We need the fastest of the intermediate shafts in a small servo gearbox. It turns at about 6,000 rpm and passes on 0.1 N m at peak.

Take heights from the lower ball bearing's upper face. The upper bearing's lower face is at 6.3. Both bearings are 2 x 6 x 2.3; their inner rings are 3.1 across with 0.15 chamfers, and their shields lie 0.2 below the rings' faces.

A driven wheel, 1.2 wide, must be fixed to the shaft from 0.15 to 1.35. The shaft in turn drives a 46-tooth wheel 8.25 away, at 4.2 to 5.8: module 0.3, 20°, shifted inward by 0.45 module. The gears are greased. Build rate is 1,500 gearboxes a year, with one shaft in each.

The centre distance leaves 2 x 8.25/0.3 - 46 = 9 teeth. So few would be undercut, so they are shifted outward by 0.45 module, which also matches the wheel.

Pinion and shaft are one piece of 16MnCr5, hobbed and case hardened. The 2 mm journals are smaller than the teeth's 2.22 root, so the hob runs off freely at both ends.

For the wheel, the lowest 1.3 mm of the teeth is ground down to 3.08 across. The wheel goes over these teeth and stops on the step above, so teeth, not friction, carry the torque. At 3.08 this end also touches only the bearing's inner ring. At the other end the full teeth, 3.51 across, reach over the shield, which lies deep enough to clear them.

The toothed length is 6.2 in a gap of 6.3, which leaves 0.1 of end play. The journals' corner radius is 0.1, inside the rings' chamfers.

CAD program (CadQuery, mm):

```python
"""First pinion shaft. Origin: the lower end of its teeth, 0.05 above the lower bearing's upper face with the end play shared equally.

STACKS holds heights in the whole servo, where that bearing face is at 28.4."""

from math import acos, copysign, cos, degrees, isclose, pi, radians, tan, sin
import cadquery as cq


class Mesh:
    def __init__(self, module, pinion, wheel, pressure_angle, shift, addendum, backlash):
        self.module, self.pinion, self.wheel = module, pinion, wheel
        self.pressure_angle, self.shift, self.addendum, self.backlash = pressure_angle, shift, addendum, backlash


class Bearing:
    def __init__(self, bore, d, width, inner_d, outer_bore, flange_d, flange_t):
        self.bore, self.d, self.width, self.inner_d = bore, d, width, inner_d
        self.outer_bore, self.flange_d, self.flange_t = outer_bore, flange_d, flange_t


class Sleeve:
    def __init__(self, bore, seat_d, length, flange_d):
        self.bore, self.seat_d, self.length, self.flange_d = bore, seat_d, length, flange_d


class Stack:
    def __init__(self, wheel, pinion, shoulders, ends, journal):
        self.wheel, self.pinion, self.shoulders, self.ends, self.journal = wheel, pinion, shoulders, ends, journal


LEAD_IN = 0.3
MESHES = [Mesh(0.3, 9, 35, 20, 0.45, 0.9, 0.03), Mesh(0.3, 9, 46, 20, 0.45, 0.9, 0.03), Mesh(0.3, 11, 36, 25, 0.3, 0.95, 0.025),
          Mesh(0.4, 11, 30, 25, 0.3, 0.95, 0.013), Mesh(0.5, 13, 25, 25, 0.3, 0.95, 0.01)]
ROOT_ROUND, SEAT_ADDENDUM = 0.35, 0.6  # in modules; the second is that of the stub teeth that carry a wheel
PRESS = 0.02
RUN = 0.01  # a ground journal's play
GEAR_EDGE, JOURNAL_R = 0.1, 0.2
FIRST_BEARING = Bearing(2, 6, 2.3, 3.1, 4.9, 7.5, 0.6)
SECOND_BUSH, THIRD_BUSH = Sleeve(2, 3.5, 1.6, 4.4), Sleeve(2.5, 3.7, 2.3, 4.8)
FOURTH_LOWER_BUSH = Sleeve(3.5, 4.7, 4.2, 5.6)
STACKS = {1: Stack((28.55, 29.75), (28.45, 34.65), (28.45, 34.65), (26.2, 37), FIRST_BEARING.bore),
          2: Stack((32.6, 34.2), (32.45, 46.75), (32.45, 46.75), (30.4, 49), SECOND_BUSH.bore - RUN),
          3: Stack((43.65, 46.65), (38.05, 46.75), (38.05, 46.75), (35.1, 49.7), THIRD_BUSH.bore - RUN),
          4: Stack((38.15, 43.45), (31.25, 43.45), (31.25, 46.75), (26.4, 49.9), FOURTH_LOWER_BUSH.bore - RUN)}


def polar(r, angle, about=(0, 0)):
    return about[0] + r * cos(radians(angle)), about[1] + r * sin(radians(angle))


def teeth(mesh, count, shift, tip, flank_play=0, root_play=0):
    """An involute gear's outline out to radius `tip`, with a tooth on +x."""
    module, alpha, pitch = mesh.module, radians(mesh.pressure_angle), mesh.module * count / 2
    base, root = pitch * cos(alpha), pitch - module * (1.25 - shift) + root_play
    neck = root + ROOT_ROUND * module
    thickness = module * (pi / 2 + 2 * shift * tan(alpha)) - mesh.backlash + flank_play
    foot = base if base > neck + mesh.backlash else neck

    def half(r):
        roll = acos(min(1, base / r))
        return degrees(thickness / (2 * pitch) + tan(alpha) - alpha - tan(roll) + roll)

    middle = (foot + tip) / 2
    outline = cq.Workplane("XY").moveTo(*polar(neck, -half(foot)))
    for k in range(count):
        turn = 360 * k / count
        if foot > neck:
            outline = outline.lineTo(*polar(foot, turn - half(foot)))
        outline = (
            outline
            .threePointArc(polar(middle, turn - half(middle)), polar(tip, turn - half(tip)))
            .threePointArc(polar(tip, turn), polar(tip, turn + half(tip)))
            .threePointArc(polar(middle, turn + half(middle)), polar(foot, turn + half(foot)))
        )
        if foot > neck:
            outline = outline.lineTo(*polar(neck, turn + half(foot)))
        outline = outline.threePointArc(polar(root, turn + 180 / count), polar(neck, turn + 360 / count - half(foot)))
    return outline.close()


def pinion_tip(mesh):
    return mesh.module * (mesh.pinion / 2 + mesh.shift + mesh.addendum)


def stub_tip(mesh):
    """Radius to which a pinion's teeth are ground down where the wheel sits."""
    return mesh.module * (mesh.pinion / 2 + SEAT_ADDENDUM) + PRESS / 2


def pinion_teeth(mesh):
    return teeth(mesh, mesh.pinion, mesh.shift, pinion_tip(mesh))


def stub(n):
    """(z of the free end, z of the step) of the stub teeth on shaft n; the wheel stops against the step."""
    (wheel_low, wheel_high), (low, high) = STACKS[n].wheel, STACKS[n].pinion
    free, step = (low, wheel_high) if wheel_low - low < high - wheel_high else (high, wheel_low)
    return free - low, step - low


def stub_profile(n):
    """(radius, z) along the stub teeth's tips, from their lead-in to the step."""
    r, (free, step) = stub_tip(MESHES[n]), stub(n)
    return [(r - LEAD_IN / 2, free), (r, free + copysign(LEAD_IN, step - free)), (r, step)]


def journals(n):
    """(z at the shoulder, z at the end) of the lower and the upper journal of shaft n."""
    stack = STACKS[n]
    return [(shoulder - stack.pinion[0], end - stack.pinion[0]) for shoulder, end in zip(stack.shoulders, stack.ends)]


def journal_root(n):
    """The first shaft's shoulders bear on ball bearings' inner rings, which leave room for the tool's nose only."""
    return GEAR_EDGE if n == 1 else JOURNAL_R


n = 1

stack, beyond, (free, step) = STACKS[n], pinion_tip(MESHES[n]) + 1, stub(n)
width = stack.pinion[1] - stack.pinion[0]

ground_away = (
    cq.Workplane("XZ")
    .polyline([*stub_profile(n), (beyond, step), (beyond, free)])
    .close()
    .revolve(360, (0, 0, 0), (0, 1, 0))
)
shaft = pinion_teeth(MESHES[n]).extrude(width).cut(ground_away)
for shoulder, end in journals(n):
    shaft = shaft.union(cq.Workplane("XY", origin=(0, 0, shoulder)).circle(stack.journal / 2).extrude(end - shoulder))

rims = (
    shaft.edges("%CIRCLE")
    .filter(lambda e: e.IsClosed() and isclose(e.radius(), stack.journal / 2))
    .sort(lambda e: e.Center().z)
)
shaft = rims[1:-1].fillet(journal_root(n))
shaft = shaft.faces("<Z or >Z").edges().chamfer(LEAD_IN)

result = shaft
```
